In a benchtop chiller the coolant tank stands open under a steel deck, and a sponge gasket closes the gap between them. This part finishes the tank's top edge and gives the gasket its lower seat.

Distances are from the tank's centre line.
- Tank walls: stainless 304, inner faces at 75 mm, outer faces at 76.2 mm, top edges level. The front corners have an inner radius of 1.21 mm; the rear ones are square inside.
- Gasket: needs a flat band at least 10 mm wide outside the walls, all the way round.
- Deck: its underside is 9.5 mm above the walls' top edges. Three tabs hang from it into the tank, with outer faces at 72.8 mm.
- Foam, 20 mm thick, stands round the walls up to their top edges.
- Nothing may reach beyond 96 mm.
- Users wipe the tank by hand with a cloth.
- Splashes of water and glycol, -20 to 20 °C.
- 1,000 a year.

A flat ring is the simplest seat for a gasket. Flanges folded out from the walls would leave an open notch at each corner, just where the seal must go on without a break. I cut the ring in one piece from 1.21 mm stainless 304 by laser; it needs no bend, and welds to walls of the same alloy.

The opening is 150 mm square, flush with the walls' inner faces, so there is no ledge along them to catch a cloth or hold dirt. It clears the deck's tabs by 2.2 mm. Its front corners have the 1.21 mm radius of the walls' bends. At the rear the walls meet square, and the same radius would overhang each corner by 0.5 mm, so the opening's two rear corners are cut square.

The laser leaves the opening's upper edge sharp, and a hand with a cloth passes there. That edge is deburred and rounded to 0.3 mm before the ring is welded on. The ring then fits only one way: square corners to the rear, rounded edge up.

Outside, the ring measures 176 mm square. It reaches 11.8 mm past the walls, enough for the 10 mm band with some room for the gasket to lie off centre. Standing square to the walls, it also stiffens their free upper edges.

CAD program (OpenSCAD, mm):

```openscad
// Tank rim. Its rear is at +y.

$fn = 96;

PANEL_T = 1.21;
TANK_HALF = 75;
RIM_HALF = 88;
EDGE_R = 0.3;  // a hand with a cloth passes here

module rounded_square(size, r) {
    offset(r = r)
        square(size - 2 * r, center = true);
}

// Follows the walls: bent corners at the front, square ones at the rear.
module opening(z, height, grow = 0) {
    translate([0, 0, z])
        linear_extrude(height = height)
            hull() {
                for (x = [PANEL_T - TANK_HALF, TANK_HALF - PANEL_T])
                    translate([x, PANEL_T - TANK_HALF])
                        circle(r = PANEL_T + grow);
                translate([-TANK_HALF - grow, 0])
                    square([2 * (TANK_HALF + grow), TANK_HALF + grow]);
            }
}

// The opening from one point of its rounded edge upward.
module edge_slice(angle) {
    opening(PANEL_T - EDGE_R * (1 - sin(angle)), 1, EDGE_R * (1 - cos(angle)));
}

difference() {
    linear_extrude(height = PANEL_T)
        rounded_square(2 * RIM_HALF, 5);
    opening(-1, PANEL_T + 2);
    for (angle = [0 : 15 : 75])  // rounds the upper edge
        hull() {
            edge_slice(angle);
            edge_slice(angle + 15);
        }
}
```
